- One of two like cams on a hip shaft. Together they load springs as the wearer bends.
- Datum: the shaft's axis; 0° is the key's direction, which points at the follower when the hip is straight.
- Shaft: 14.02 mm seat, 3 mm key standing to radius 8.2.
- Follower: 13 mm rollers, 4.9 mm wide, centres sliding along a line through the axis, 22.5 mm out at rest. Bending by an angle brings the follower to minus that angle on the cam.
- Torque wanted from the pair: none from −30° to 10°, then a squared sine peaking at 7.04 N m at 90°.
- Springs: 26.95 N/mm, 0.2 mm preload. Their travel t is the lift × (4.58 − 0.006 t).
- A 4 mm m6 stop pin sits at radius 16.5, 60°.
- Load at 135°: 1.5 kN on each cam.
- Room: radius 24 mm, and 5 mm along the shaft, from its collar to the side plate.
- Greased, enclosed. 40 a year.

The torque fixes the flank. The work done up to each angle must equal the energy in the springs, which gives their travel, and from that the follower's lift. I lay the flank out every 5° and join the points with arcs. The free range is a constant 16 mm radius. The flank climbs to 22.1 mm, and the disc stays on that crest to the far side of the notch.

At 1.5 kN a 13 mm roller presses on a 4.5 mm face with about 1.6 GPa. That calls for hard steel: O1, milled and broached soft, hardened to 58 HRC, then ground in the bore, on the faces and on the race. The two cams of a shaft are pinned together for the race, so that both rollers touch at once.

The 14 mm bore is a press fit, and the keyway clears the key's top by 0.2 mm. The stop pin's hole keeps 2.4 mm of steel to the notch and 3.6 mm to the crest. Seven holes lighten the disc, the nearest 1.7 mm from the stop pin's hole, and the notch's far edge is rounded to 2 mm.

The model, in CadQuery:

```python
"""Cam. The notch leaves the hip free from full extension to a slight bend. At the high setting the flank then gives 1, 4.9, 7 and 4.8 N m
at 30, 60, 90 and 120 degrees; the lower settings scale this curve down, to a peak of 1.2 N m."""

import math
import cadquery as cq

FLEXION = (-30, 135)  # the extension, more than any stride takes
PEAK_TORQUE, PEAK_ANGLE, FREE_ANGLE = 7.04, 90, 10  # N m at each hip, the bend at which it comes, and the bend at which assistance starts
PRESS = 0.02
SEAT_D = 14
KEY = 3
KEYWAY_DEPTH = 1.4
CAM_T = 4.5
CAM_STEP = 5
NOTCH_END = 50
NOTCH_EDGE_R = 2
CAM_HOLES = [(82, 15, 5), (112, 15.5, 5.5), (144, 16, 6), (180, 16, 7)]  # angle, radius, diameter
STOP_R = 16.5
STOP_ANGLE = 60
STOP_D = 4
STOP_SEAT = STOP_D - PRESS / 2  # the m6 pin brings the other half
FOLLOWER_X = 22.5
CAM_ROLLER_D = 13
LEVER_RATIO, RATIO_FADE = 4.58, 0.006  # spring travel over follower lift at the high setting, and what it loses with each mm of travel
PRELOAD = 0.2
COIL_RATE, LEAF_RATE = 17.6, 115  # N/mm of one coil, and of the three leaves
SPRING_RATE = 1 / (1 / (2 * COIL_RATE) + 1 / LEAF_RATE)


def turned(point, angle):
    c, s = math.cos(math.radians(angle)), math.sin(math.radians(angle))
    return cq.Vector(point[0] * c - point[1] * s, point[0] * s + point[1] * c)


def polar(radius, angle):
    return turned((radius, 0), angle)


def touched(centre, at, radius):
    """Where a roller, whose centre runs along a curve, touches what lies on its left."""
    along = (centre(at + 0.01) - centre(at - 0.01)).normalized()
    return centre(at) + turned(along.toTuple(), 90) * radius


def follower_on_cam(flexion):
    """The cam follower's centre, for a torque that swells and fades as a squared sine: the springs must hold the work done so far."""
    bend, swell = math.radians(max(flexion - FREE_ANGLE, 0)), math.radians(PEAK_ANGLE - FREE_ANGLE)
    work = 1000 * PEAK_TORQUE * (bend - swell / math.pi * math.sin(math.pi * bend / swell)) / 2
    travel = math.sqrt(PRELOAD ** 2 + 2 * work / SPRING_RATE) - PRELOAD
    return polar(FOLLOWER_X + travel / (LEVER_RATIO - RATIO_FADE * travel), -flexion)


def arcs(outline, points):
    """A chain of arcs, each through three of the points."""
    for middle, end in zip(points[1::2], points[2::2]):
        outline = outline.threePointArc(middle, end)
    return outline


# The two cams of a shaft are pinned together and have their races ground as a pair, so that they share the load
flank = [touched(follower_on_cam, a, -CAM_ROLLER_D / 2) for a in range(FREE_ANGLE, 2 * PEAK_ANGLE - FREE_ANGLE + 1, CAM_STEP)]
base, crest = flank[0].Length, flank[-1].Length
notch_end = polar(crest, NOTCH_END)

outline = (
    cq.Workplane("XY")
    .moveTo(flank[0].x, flank[0].y)
    .threePointArc(polar(base, 0), polar(base, 2 - FLEXION[0]))
    .tangentArcPoint(notch_end, relative=False)
)
cam = (
    arcs(outline, [notch_end, polar(crest, 90), *reversed(flank)])
    .close()
    .extrude(CAM_T)
    .edges("|Z")
    .edges(cq.selectors.NearestToPointSelector((notch_end.x, notch_end.y, CAM_T / 2)))
    .fillet(NOTCH_EDGE_R)
)
cam = (
    cam.faces(">Z")
    .workplane(origin=(0, 0, CAM_T))
    .hole(SEAT_D)
    .edges("%CIRCLE")
    .filter(lambda e: abs(e.radius() - SEAT_D / 2) < 0.01)
    .chamfer(0.4)
)
keyway = cq.Workplane("XY").box(SEAT_D / 2, KEY, CAM_T, centered=(False, True, False)).translate((KEYWAY_DEPTH, 0, 0))
cam = cam.cut(keyway).faces(">Z").workplane(origin=(0, 0, CAM_T))
for angle, radius, d in CAM_HOLES:
    cam = cam.pushPoints([polar(radius, a) for a in sorted({angle, 360 - angle})]).hole(d)
cam = cam.pushPoints([polar(STOP_R, STOP_ANGLE)]).hole(STOP_SEAT)

result = cam
```
